This is the outer frame of a tracked robot's climbing arm. Heights run outward from a plane 5 mm outside the root sprocket's face. At the root a 77 mm flange with a 33 mm spigot bears on the plate at height 5 and drives it with up to 23 Nm; it has six M4 holes on a 56 mm circle. The tip sprocket's axle, 280.5 mm away, has a 12 mm stem between a 36 mm collar at height 1.5 and a 38 mm cap at height 5, and must shift 2 mm each way to tension the belt. Each run of the belt pulls up to 133 N, and the tip axle takes both, 266 N, 17.5 mm inboard of the plane. A stiffener is bonded on inboard; its box reaches from 60 to 221 mm from the root's axis, and its tongues, 1.3 mm thick, follow both long edges 3 mm in and rise to height 5. Expect grit, rain and −15 to 50 °C. Make 400 a year.

With 400 a year of a ribbed, curved plate, a mould pays, and PA6-GF30 gives the stiffness. The outline has a 50 mm radius at the root and 34.5 mm at the tip, and narrows to 40 mm between them.

The plate is 10 mm thick overall but cored to thin walls. The floor is 3.5 mm, thinned to 2 mm inside the stiffener's box and behind most of the flange. Four ribs of 3.2 mm cross the outer side. The 8 mm rim is cored from behind by a groove 3.2 mm wide, which saves a thick section that would sink and also takes the stiffener's tongues and their glue.

Six bosses on the 56 mm circle hold melted-in M4 inserts. At 23 Nm each screw passes 23 / (6 × 0.028) = 137 N. The bosses stand 3 mm inboard, within the 5 mm before the sprocket. A slot 12.2 mm wide gives the tip axle its travel. The outer edge and the walls have draft.

The part in FreeCAD (millimetres):

```python
"""Flipper plate."""

from math import cos, radians, sin, sqrt
import FreeCAD as App
import Part
from FreeCAD import Vector

CLEAT_PITCH = 33
FLIPPER_LENGTH = 8.5 * CLEAT_PITCH
PLATE_THICK = 10
PLATE_FLOOR = (1.5, 5)
PLATE_RIM = 8
ROOT_R, TIP_R, WAIST_R = 50, 34.5, 425
PLATE_RIBS, PLATE_RIB, BAY_CORNERS, BAY_BLEND = (90, 141, 193, 240), 3.2, (4, 3, 3, 3, 6), 1.5
FLANGE_D, FLANGE_SCREWS, FLANGE_SCREW_R = 77, 6, 28
SPINE_SPAN = (60, 221)
PLATE_THIN_FLOOR, PLATE_THIN_SPANS = 2, ((-ROOT_R, 14), (SPINE_SPAN[0] + 4, SPINE_SPAN[1] - 4))  # behind the flange and inside the stiffener's box, which SPINE_SPAN gives
TIP_TRAVEL = 2  # the tip axle slides this far each way to tension the track


def ring_of(count, radius, start=0):
    return [Vector(radius * cos(radians(start + 360 * k / count)), radius * sin(radians(start + 360 * k / count)), 0) for k in range(count)]


def arc(a, b, c):
    return Part.Arc(a, b, c).toShape()


def line(a, b):
    return Part.LineSegment(a, b).toShape()


def flip(p):
    return Vector(p.x, -p.y, p.z)


def slot(a, b, width):
    """A slot along x between the centres a and b."""
    r = width / 2
    side, end = Vector(0, r, 0), Vector(r, 0, 0)
    return Part.Wire([
        line(a - side, b - side),
        arc(b - side, b + end, b + side),
        line(b + side, a + side),
        arc(a + side, a - end, a - side),
    ])


def waist_joints(inset):
    """The centre of the upper hollow arc, and where it meets the root and the tip."""
    r0, r1, waist_r = ROOT_R - inset, TIP_R - inset, WAIST_R + inset
    cx = ((waist_r + r0) ** 2 - (waist_r + r1) ** 2 + FLIPPER_LENGTH ** 2) / (2 * FLIPPER_LENGTH)
    centre = Vector(cx, sqrt((waist_r + r0) ** 2 - cx ** 2), 0)
    tip_centre = Vector(FLIPPER_LENGTH, 0, 0)
    to_waist = centre - tip_centre
    return centre, centre * (r0 / centre.Length), tip_centre + to_waist * (r1 / to_waist.Length)


def flipper_outline(inset=0):
    """Two round ends joined by hollow arcs."""
    centre, a, b = waist_joints(inset)
    middle = Vector(centre.x, centre.y - WAIST_R - inset, 0)
    return Part.Wire([
        arc(flip(a), Vector(inset - ROOT_R, 0, 0), a),
        arc(a, middle, b),
        arc(b, Vector(FLIPPER_LENGTH + TIP_R - inset, 0, 0), flip(b)),
        arc(flip(b), flip(middle), flip(a)),
    ])


def sloped(first, a, last, b):
    """A ruled loft along z between two wires."""
    return Part.makeLoft([first.translated(Vector(0, 0, a)), last.translated(Vector(0, 0, b))], True, True)


def edges_at(shape, z):
    return [e for e in shape.Edges if abs(e.CenterOfMass.z - z) < 0.01]


def flange_screws():
    return ring_of(FLANGE_SCREWS, FLANGE_SCREW_R, 30)


def flipper_bay(k, inset):
    start, end = (-ROOT_R, *PLATE_RIBS, FLIPPER_LENGTH + TIP_R)[k:k + 2]
    ribs = start + PLATE_RIB / 2 + inset, end - PLATE_RIB / 2 - inset
    rim = PLATE_RIM + inset
    centre, a, b = waist_joints(rim)
    waist_r, r = WAIST_R + rim, BAY_CORNERS[k]

    def corner(x, side):
        """Rounded corner between a rib and the upper hollow arc; the bay lies to that side of the rib."""
        cx = x + side * r
        c = Vector(cx, centre.y - sqrt((waist_r + r) ** 2 - (cx - centre.x) ** 2), 0)
        on_rib = Vector(x, c.y, 0)
        on_waist = c + (centre - c) * (r / (waist_r + r))
        way = on_rib + on_waist - c * 2
        return on_rib, c + way * (r / way.Length), on_waist

    if k == 0:
        left = [arc(flip(a), Vector(rim - ROOT_R, 0, 0), a)]
    else:
        on_rib, middle, a = corner(ribs[0], 1)
        left = [arc(flip(a), flip(middle), flip(on_rib)), line(flip(on_rib), on_rib), arc(on_rib, middle, a)]
    if k == len(BAY_CORNERS) - 1:
        right = [arc(b, Vector(FLIPPER_LENGTH + TIP_R - rim, 0, 0), flip(b))]
    else:
        on_rib, middle, b = corner(ribs[1], -1)
        right = [arc(b, middle, on_rib), line(on_rib, flip(on_rib)), arc(flip(on_rib), flip(middle), flip(b))]

    x = (a.x + b.x) / 2
    waist = Vector(x, centre.y - sqrt(waist_r ** 2 - (x - centre.x) ** 2), 0)
    return Part.Wire(left + [arc(a, waist, b)] + right + [arc(flip(b), flip(waist), flip(a))])


back, floor = PLATE_FLOOR
tip = Vector(FLIPPER_LENGTH - TIP_TRAVEL, 0, 0), Vector(FLIPPER_LENGTH + TIP_TRAVEL, 0, 0)

plate = sloped(flipper_outline(), 0, flipper_outline(0.4), PLATE_THICK)
plate = plate.makeFillet(2.5, edges_at(plate, PLATE_THICK))

# the bays between rim and ribs
bays = []
for k in range(len(BAY_CORNERS)):
    bay = sloped(flipper_bay(k, 0.4), floor, flipper_bay(k, 0), PLATE_THICK)
    bays.append(bay.makeFillet(BAY_BLEND, edges_at(bay, floor)))
collar = Part.Face(Part.makePolygon([
    Vector(FLANGE_D / 2 + 0.5, 0, floor),
    Vector(FLANGE_D / 2 + 4.3, 0, floor),
    Vector(FLANGE_D / 2 + 3.9, 0, PLATE_THICK),
    Vector(FLANGE_D / 2 + 0.9, 0, PLATE_THICK),
    Vector(FLANGE_D / 2 + 0.5, 0, floor),
]))
collar.rotate(Vector(0, 0, 0), Vector(0, 0, 1), -70)
bays[0] = bays[0].cut(collar.revolve(Vector(0, 0, 0), Vector(0, 0, 1), 140))
for bay in bays:
    plate = plate.cut(bay)

# The back and the rim are cored out
plate = plate.cut(sloped(flipper_outline(2.6), 0, flipper_outline(2.7), back))
groove = sloped(flipper_outline(2.9), back, flipper_outline(3.1), PLATE_THICK - 3)
groove = groove.cut(sloped(flipper_outline(6.1), back, flipper_outline(5.9), PLATE_THICK - 3))
plate = plate.cut(groove)

thin = floor - PLATE_THIN_FLOOR
for x0, x1 in PLATE_THIN_SPANS:
    pocket = sloped(flipper_outline(4.5), back, flipper_outline(4.5), thin)
    plate = plate.cut(pocket.common(Part.makeBox(x1 - x0, 120, thin - back, Vector(x0, -60, back))))
plate = plate.removeSplitter()

for p in flange_screws():
    plate = plate.fuse(Part.makeCone(9.1 / 2, 8.6 / 2, thin + 3, p + Vector(0, 0, thin), Vector(0, 0, -1)))
plate = plate.removeSplitter()
for p in flange_screws():
    plate = plate.cut(Part.makeCylinder(5 / 2, floor + 3, p + Vector(0, 0, -3)))
plate = plate.cut(Part.makeCone(33.2 / 2, 33.4 / 2, floor - back, Vector(0, 0, back)))
plate = plate.cut(sloped(slot(*tip, 12.2), back, slot(*tip, 12.4), floor))

result = plate.removeSplitter()
Part.show(result)
```
